A robot's forearm leaves its elbow joint at a right angle, and this link makes the turn. Take the centre of the joint's face as datum, with Z along the joint's axis toward the joint: the forearm's face is centred 60 mm along +X and 52.5 mm down, looking along +X. The joint is Ø90 mm; it enters a Ø84 H7 recess 6.5 mm deep and needs eight M4 threads on Ø72 and a Ø3 dowel 36 mm toward −X. The forearm tube is Ø80 mm and enters a Ø74 H7 recess 4.5 mm deep, with eight M3 threads on Ø63 and a Ø3 dowel 31.5 mm toward −Z. Threads start 22.5° from the dowels. A Ø2.5 mm gauge pin, 3.5 mm below the joint's face toward +X, sets its zero. A cable runs inside, the joint applies 70 Nm, rarely 100 Nm, and the outside is wiped clean daily. We need 1,000 a year.

Two faces at right angles, a smooth outside and a cable inside call for a curved hollow body. A straight steel core can't be drawn out of it, and milling it from solid would waste most of the block. I cast it in A356 in a metal die, round a sand core, and mill both link faces.

The outside shrinks smoothly from Ø90 to Ø80 mm through the bend, so it meets both neighbours without a step. The wall is 3.5 mm. At the small end 100 Nm gives 100,000 / (π × 38.25² × 3.5) = 6 MPa, so strength doesn't set it.

Under each recess stands a 7 mm flange for the threads. Openings of Ø62 and Ø53 mm pass the cable and let the sand out. A Ø2.5 mm hole beside the joint's face takes a gauge pin that sets the axis to zero.

The model, in FreeCAD:

```python
"""Elbow."""

import math
import FreeCAD as App
import Part
from FreeCAD import Vector

EDGE = 0.4  # lead-in chamfer
PITCH = {2: 0.4, 2.5: 0.45, 3: 0.5, 4: 0.7, 5: 0.8, 6: 1}


class Size:
    """One size of joint. Z runs from the seam to the cap, X toward the branch."""

    def __init__(self, r, branch_x, link_r, link_m, recess):
        self.r = r
        self.branch_x = branch_x
        self.link_r = link_r
        self.link_m = link_m
        self.recess = recess
        self.flange_r = self.r - 3


LINK_THREAD, DOWEL, DOWEL_DEPTH = 7.5, 3, 4
TIGHT = 0.02  # a hole that holds an m6 pin is reamed so much under size
ARM = Size(r=45, branch_x=52.5, link_r=36, link_m=4, recess=6.5)
WRIST = Size(r=40, branch_x=49.5, link_r=31.5, link_m=3, recess=4.5)
ELBOW_RUN, ELBOW_WALL = 60, 3.5
ELBOW_FLANGE = 7  # under each recess
ELBOW_DROP = ARM.branch_x
MARK, MARK_BACK, MARK_DEPTH = 2.5, 3.5, 1.2  # a hole on each side of every running seam: a two-pin gauge in both sets the axis to its zero
X, Y, Z = Vector(1, 0, 0), Vector(0, 1, 0), Vector(0, 0, 1)


def polar(r, angle):
    return r * math.cos(math.radians(angle)), r * math.sin(math.radians(angle))


def around(count, first=None):
    """Evenly spaced angles; they straddle X unless the first is given."""
    return [(180 / count if first is None else first) + k * 360 / count for k in range(count)]


def pos(x, y, z):
    return App.Placement(Vector(x, y, z), App.Rotation())


def spots(r, angles, z=0):
    return [pos(*polar(r, a), z) for a in angles]


def cylinder_down(place, r, depth):
    """A cylinder that hangs from the XY plane of a placement"""
    return Part.makeCylinder(r, depth, Vector(0, 0, -depth)).transformed(place.toMatrix())


def drilled(part, places, d, depth):
    return part.cut([cylinder_down(p, d / 2, depth) for p in places])


def tapped(part, places, d, depth):
    """Threads, with the tap drill's run-out under them. Here they run right through the 7 mm flanges into the hollow."""
    part = drilled(part, places, d, depth)
    return drilled(part, places, d - PITCH[d], depth + 1.5 * PITCH[d] + 0.1)


def link_face(part, s, face, thread=LINK_THREAD):
    """The face that every link shows to its neighbour: H7 recess, eight threads and a dowel"""
    part = part.cut(cylinder_down(face, s.flange_r, s.recess))
    lead_in = Part.makeCone(s.flange_r, s.flange_r + EDGE, EDGE, Vector(0, 0, -EDGE))
    part = part.cut(lead_in.transformed(face.toMatrix()))
    part = tapped(part, [face * p for p in spots(s.link_r, around(8), -s.recess)], s.link_m, thread)
    return drilled(part, [face * pos(s.link_r, 0, -s.recess)], DOWEL - TIGHT, DOWEL_DEPTH + 0.8)


ELBOW_END = App.Placement(Vector(ELBOW_RUN, 0, -ELBOW_DROP), App.Rotation(Y, 90))
ELBOW_SEAM = App.Placement(Vector(0, 0, 0), App.Rotation(Z, 180))
ELBOW_FACES = ((ELBOW_SEAM, ARM), (ELBOW_END, WRIST))


def elbow_bend(wall=0.0):
    """Circles that fan out about the inner corner, from the joint's size to the forearm's."""
    sections = []
    for angle in range(0, 91, 10):
        c, s = polar(1, angle)
        reach = ELBOW_RUN + (ELBOW_DROP - ELBOW_RUN) * s * s
        section = Part.Wire([Part.makeCircle(ARM.r + (WRIST.r - ARM.r) * s * s - wall)])
        section.Placement = App.Placement(Vector(ELBOW_RUN - reach * c, 0, -reach * s),
                                          App.Rotation(Y, -angle) * App.Rotation(X, 180))
        sections.append(section)
    return Part.makeLoft(sections, True, False, False, 8)


def elbow_room():
    """The cored hollow, with a flange at each end"""
    x_end = ELBOW_RUN - WRIST.recess - ELBOW_FLANGE
    z_end = -ARM.recess - ELBOW_FLANGE
    between = Part.makeBox(200, 200, 200, Vector(x_end - 200, -100, z_end - 200))
    room = elbow_bend(ELBOW_WALL).common(between)
    for face, s in ELBOW_FACES:
        room = room.fuse(cylinder_down(face * pos(0, 0, 20), s.link_r - 5, 20 + s.recess + ELBOW_FLANGE + 1))
    return room.removeSplitter()


part = elbow_bend().cut(elbow_room())
part = link_face(part, ARM, ELBOW_SEAM)
part = link_face(part, WRIST, ELBOW_END)
part = drilled(part, [App.Placement(Vector(ARM.r + 3, 0, -MARK_BACK), App.Rotation(Y, 90))], MARK, 3 + MARK_DEPTH)

result = part
Part.show(result)
```
